On one side of a training drone a range finder hangs under the propeller guard. We need the upper half of its clamp. The guard offers a web only 3 mm thick and 9 mm wide, running fore and aft between two rings.

Datum: the web's upper face, midway between its two M3 clearance holes, which are 12 mm apart along it. Screws come up from below. The rings' top edges are 8 mm above the datum. Their centres are 21 mm outboard and 88 mm fore and aft, with a bore radius of 68.5 mm and a wall of 2.4 mm. Propellers lift out through the bores, so keep those free. The drone's cover begins 20 mm inboard.

The finder and its mount weigh about 20 g, centred 32 mm outboard; a hard landing makes that roughly 6 N downward. Outdoor use, 400 a year.

6 N at 32 mm is 192 N mm, which would twist a thin web. So the clamp also has to bear on the rings. I print it in PA12.

A block of 9 x 22 mm stands on the web and fills the 8 mm up to the rings' tops. It holds two brass M3 inserts in blind holes 7 mm deep, so the screws from below need no nuts. On the block lies a plate 17 mm wide and 1.5 mm thick that reaches fore and aft onto both rings' walls. When the finder pulls down outboard, the plate's outboard edge presses on the rings and the web twists less.

The plate's ends are cut to arcs of 68.7 mm radius, just outside the bores, so propellers still lift out. Its inboard edge stays more than 14 mm from the cover.

The part in CadQuery (millimetres):

```python
"""Sensor saddle, drawn where it sits on the drone: z = 0 is the floor, the brief's datum lies at (-65, 0, 86), outboard is -x and the nose points to -y."""

import cadquery as cq

ROTOR_X, ROTOR_Y = 86, 88
PLATE_Z, PLATE_T = 50, 3  # the drone's arm plate: its underside's height above the floor, and its thickness
DECK = PLATE_Z + PLATE_T
STANDOFF_H = 30
GUARD_Z, GUARD_H = DECK + STANDOFF_H, 11
GUARD_TOP = GUARD_Z + GUARD_H
CORNERS = [(-1, -1), (1, -1), (1, 1), (-1, 1)]  # front right, front left, rear left, rear right of the aircraft
BORE_R = 68.5
WEB_T = 3
GUARD_WEB = GUARD_Z + WEB_T
SADDLE_X, SADDLE_W, SADDLE_T = -68, 17, 1.5
SIDE_WEB_X, SIDE_WEB_W = -65, 9
SADDLE_SCREWS = [(SIDE_WEB_X, -6), (SIDE_WEB_X, 6)]
ROTORS = [(sx * ROTOR_X, sy * ROTOR_Y) for sx, sy in CORNERS]


def level(z):
    return cq.Workplane("XY", origin=(0, 0, z))


def discs(centres, d, z, height):
    return level(z).pushPoints(centres).circle(d / 2).extrude(height)


saddle = (
    level(GUARD_TOP)
    .center(SADDLE_X, 0)
    .rect(SADDLE_W, ROTOR_Y)
    .extrude(SADDLE_T)
    .cut(discs(ROTORS, 2 * (BORE_R + 0.2), GUARD_TOP, SADDLE_T))
)
foot = (
    level(GUARD_WEB)
    .center(SIDE_WEB_X, 0)
    .rect(SIDE_WEB_W, 22)
    .extrude(GUARD_H - WEB_T)
    .edges("|Z")
    .fillet(3)
)

result = saddle.union(foot).cut(discs(SADDLE_SCREWS, 4, GUARD_WEB, 7))
```
